- Closes off the free end of a divider's adjusting screw. It keeps the nut from being lost and covers the screw's sharp end, which stands out beside the tool and meets the user's hand.
- The screw is M3 × 0.5, in brass, with a 0.3 mm end chamfer. Datum: its end.
- At the widest setting the nut's outer face is 8.1 mm back from the datum. The nut must be free up to there, and be stopped before it runs off.
- The nut has a 3 mm threaded hole in a 10 mm disc.
- Fitted after the nut, by hand, and never removed in normal use.
- 3,000 are needed a year.

Something that meets the hand should have no edges, so this is a 6.5 mm ball. It is cut flat 2.7 mm from its centre where the screw enters. The flat is 3.6 mm across, wider than the nut's hole, so the nut can't pass.

The thread is blind, which keeps the screw's end covered. The screw goes in 3.3 mm, the tap 4.1 mm and the drill 4.9 mm: the drill must run past the tap, and the tap past the screw. About 1 mm of metal is left over the drilled hole, if its floor is flat as drawn. The cone of an ordinary 118° drill would reach 0.75 mm deeper and leave only 0.3 mm, so the hole is finished with a flat-ended drill. Thread-locking adhesive holds the ball, since nothing else would keep it from unscrewing.

With 3.3 mm of screw inside, the flat lies 4.8 mm beyond the nut's widest working position, so the ball never limits the setting.

Free-cutting brass C360 lets the shop drill, tap, turn and part it in one chucking. Tumbling and polishing finish it.

The model, in FreeCAD:

```python
"""Ball. Its centre is the origin. The screw enters from below, and its end, the brief's datum, lies at z = 0.6."""

import FreeCAD as App
import Part
from FreeCAD import Vector

THREAD, PITCH = 3, 0.5          # M3, ISO 261
BALL_D, BALL_FACE = 6.5, 2.7
BALL_TAP, BALL_DRILL = 4.1, 4.9                         # blind thread, locked with adhesive

bottom = Vector(0, 0, -BALL_FACE)

ball = Part.makeSphere(BALL_D / 2, Vector(0, 0, 0), Vector(0, 0, 1), -90, 90, 360)
ball = ball.cut(Part.makeBox(BALL_D, BALL_D, BALL_D, Vector(-BALL_D / 2, -BALL_D / 2, -BALL_FACE - BALL_D)))
ball = ball.cut(Part.makeCylinder(THREAD / 2, BALL_TAP, bottom))
ball = ball.cut(Part.makeCylinder((THREAD - PITCH) / 2, BALL_DRILL, bottom))

result = ball.removeSplitter()
Part.show(result)
```
